- A pillar drill's table climbs this part. It stands on the right of a 59.95 mm column and must travel round it with the table, so it cannot be fixed to the column.
- Datum: the rim of the column's support, and the column's axis.
- Below: the rim has a 45 degree bevel, from radius 37 mm down to radius 30 mm.
- Above: a collar 756 mm up has a matching bevel, from radius 36 mm up to radius 30 mm.
- Gear: 22 teeth, module 1.5, 14 mm wide, right-hand helix of 4.8 degrees, axis 53.16 mm from the column's. It runs from 29 to 659 mm up, and must be stopped there.
- Room in the table's bracket: 16 mm wide, out to radius 39.5 mm.
- Load: 300 N down, with up to 630 mm free below the bracket. A clamp takes the drilling thrust.
- Grease and chips. 5,000 a year.

It has to carry the table while held only at its ends. I saw it from C45 flat bar, 14 x 8 mm and 766 mm long, and mill the teeth. Induction hardening protects them from wear.

- **Ends:** both are cut at 45 degrees, with the inner edge longest. They hook 6 mm into the support and 4 mm into the collar, and slide round in both. The load presses the lower end down its slope, against the column.
- **Thickness:** the teeth are 3.4 mm deep and leave 4.6 mm. Over 630 mm that buckles at about π² x 210,000 x 115 / 630² = 600 N, twice the load. A 6 mm bar would leave 2.6 mm and buckle near 110 N.
- **Teeth:** 138 gaps at 4.73 mm pitch, set over by 4.8 degrees to match the gear. They end about 93 mm below the top, so the solid bar stops the gear.

The part in build123d (millimetres):

```python
"""Rack. z = 0 is its lower end, 6 mm below the support's rim; x = 0 is its back, 30.1 mm from the column's axis.

RACK_Z and TILT_Z (the table's tilt axis) are heights above the floor; WORM_Z and GEAR_Z are heights from the tilt axis.
"""

import math
from build123d import *

MODULE = 1.5
PRESSURE_ANGLE = 20
RACK_W = 14
RACK_T = 8
RACK_L = 766
RACK_Z = 339
HELIX = 4.8
GEAR_TEETH = 22
LIFT_PITCH = math.pi * MODULE / math.cos(math.radians(HELIX))
GEAR_R = GEAR_TEETH * LIFT_PITCH / (2 * math.pi)
WORM_R = 9
GAPS_BELOW, GAPS_ABOVE = 60, 77
TILT_Z = 653
WORM_Z = 19
GEAR_Z = WORM_Z - WORM_R - GEAR_R
CUT = Mode.SUBTRACT


def sin(degrees):
    return math.sin(math.radians(degrees))


def cos(degrees):
    return math.cos(math.radians(degrees))


def tan(degrees):
    return math.tan(math.radians(degrees))


def outline(points, plane=Plane.XZ):
    """A closed outline through (u, v) or (u, v, corner radius), on a plane."""
    with BuildSketch() as sketch:
        Polygon(*[p[:2] for p in points], align=None)
        for u, v, radius in (p for p in points if len(p) == 3):
            fillet(sketch.vertices().sort_by_distance((u, v, 0))[0], radius)
    face = sketch.face()
    return plane * (face if face.normal_at().Z > 0 else -face)


def rack_gap(tip, at, plane):
    """One gap of the basic rack, whose teeth end at u = tip, centred on v = at."""
    half = lambda depth: math.pi * MODULE / 4 + (MODULE - depth) * tan(PRESSURE_ANGLE)
    deep, over = 2.25 * MODULE, -0.5
    return outline([(tip - over, at - half(over)), (tip - over, at + half(over)), (tip - deep, at + half(deep)), (tip - deep, at - half(deep))], plane)


mesh, slant = TILT_Z + GEAR_Z - RACK_Z, (0, cos(HELIX), sin(HELIX))
with BuildPart() as gap:
    extrude(rack_gap(RACK_T, 0, Plane.XZ), RACK_W, dir=slant, both=True)
with BuildPart() as rack:
    extrude(outline([(0, 0), (RACK_T, RACK_T), (RACK_T, RACK_L - RACK_T), (0, RACK_L)]), RACK_W / 2, both=True)
    with Locations(*[(0, 0, mesh + k * LIFT_PITCH) for k in range(-GAPS_BELOW, GAPS_ABOVE + 1)]):
        add(gap.part, mode=CUT)

result = rack.part
```
